A printed switch case is screwed to an upright aluminium plate on an outdoor robot. Rain runs down the plate, and this part keeps it out of the case.

- Case: 96 x 56 mm outside, with 6 mm corner radii. The rim facing the plate is 5.5 mm wide.
- Four M4 screws at (±39, ±19) from the case's centre pass through corner bosses 16 mm square, flush with the rim.
- Round each screw a pad 7.5 mm in diameter stands 2 mm proud of the rim and lands on the plate, so the gap is always 2 mm.
- The screw holes are open to the weather at the front of the case and must not leak into it.
- The nylon case must not bow: less than 100 N of squeeze in all.
- Ten a year; -5 to 35 °C, salt spray.

Water has two ways in: under the rim, and down the screw holes. A plain frame would close only the first. This one widens at each corner into an ear 15.5 mm square with an 8 mm hole, so at least 3.7 mm of foam surrounds every screw. The hole clears the 7.5 mm landing pad.

The frame is 4.5 mm wide and keeps 0.5 mm inside both edges of the rim, so it does not bulge into view or into the case.

Soft closed-cell foam, 3 mm thick, is squeezed by a third in the 2 mm gap. At no more than 0.05 MPa on about 1,600 mm², that takes 80 N in all, or 20 N a screw, which the nylon rim can bear. Firmer foam would bow the rim between its screws.

It is cut from sheet by laser.

The part in build123d (millimetres):

```python
"""Station gasket."""

import math
from build123d import *

LEFT, RIGHT = SIDES = (-1, 1)
Z = Vector(0, 0, 1)
GASKET_T = 3
LANDING = 7.5
STATION_SIZE = (96, 56, 44)
STATION_R = 6
STATION_RIM = 5.5
STATION_BOSS = 16
STATION_SCREWS = [(a * (STATION_SIZE[0] / 2 - 9), b * (STATION_SIZE[1] / 2 - 9)) for a in SIDES for b in SIDES]


def corners_of(size, x=0, y=0):
    return [(x + a * size[0] / 2, y + b * size[1] / 2) for a, b in ((-1, -1), (1, -1), (1, 1), (-1, 1))]


def oblong(size, r, x=0, y=0):
    return [(*p, r) for p in corners_of(size, x, y)]


def inset(size, r, by, x=0):
    return oblong((size[0] - 2 * by, size[1] - 2 * by), max(r - by, 2), x)


def level(z):
    return Plane.XY.offset(z)


def outline(plane, corners):
    """A closed sketch through corners (x, y) or (x, y, radius)."""
    points, turns = [Vector(*c[:2]) for c in corners], []
    for k, (c, p) in enumerate(zip(corners, points)):
        a, b = (points[k - 1] - p).normalized(), (points[(k + 1) % len(points)] - p).normalized()
        r, half = c[2] if len(c) > 2 else 0, math.radians(a.get_angle(b)) / 2
        turns.append([p + a * (r / math.tan(half)), p + (a + b).normalized() * (r / math.sin(half) - r), p + b * (r / math.tan(half))] if r else [p])
    with BuildSketch(plane) as sketch:
        with BuildLine():
            for before, turn in zip(turns[-1:] + turns, turns):
                if (turn[0] - before[-1]).length > 1e-6:
                    Line(before[-1], turn[0])
                if len(turn) == 3:
                    ThreePointArc(*turn)
        make_face()
    return sketch.sketch


def prism(plane, corners, length, mode=Mode.ADD):
    extrude(outline(plane, corners), amount=length, dir=plane.z_dir, mode=mode)


def aim(at, way):
    """A place whose z points along way."""
    return Plane(at, z_dir=way).location


def rods(places, way, d, length, mode=Mode.ADD):
    with Locations(*[aim(at, way) for at in places]):
        Cylinder(d / 2, length, align=(Align.CENTER, Align.CENTER, Align.MIN), mode=mode)


def holes(places, way, d, length):
    rods(places, way, d, length, Mode.SUBTRACT)


def on(z, points):
    return [(x, y, z) for x, y in points]


def bosses(screws, size, z, height, mode=Mode.ADD):
    for x, y in screws:
        prism(level(z), oblong((size, size), 5.5, x, y), height, mode)


size = STATION_SIZE[:2]
r = STATION_R
rim = STATION_RIM
screws = STATION_SCREWS
boss = STATION_BOSS
x = 0

with BuildPart() as frame:
    prism(Plane.XY, inset(size, r, 0.5, x), GASKET_T)
    prism(Plane.XY, inset(size, r, rim - 0.5, x), GASKET_T, Mode.SUBTRACT)
    bosses(screws, boss - 0.5, 0, GASKET_T)
    holes(on(0, screws), Z, LANDING + 0.5, GASKET_T)

result = frame.part
```
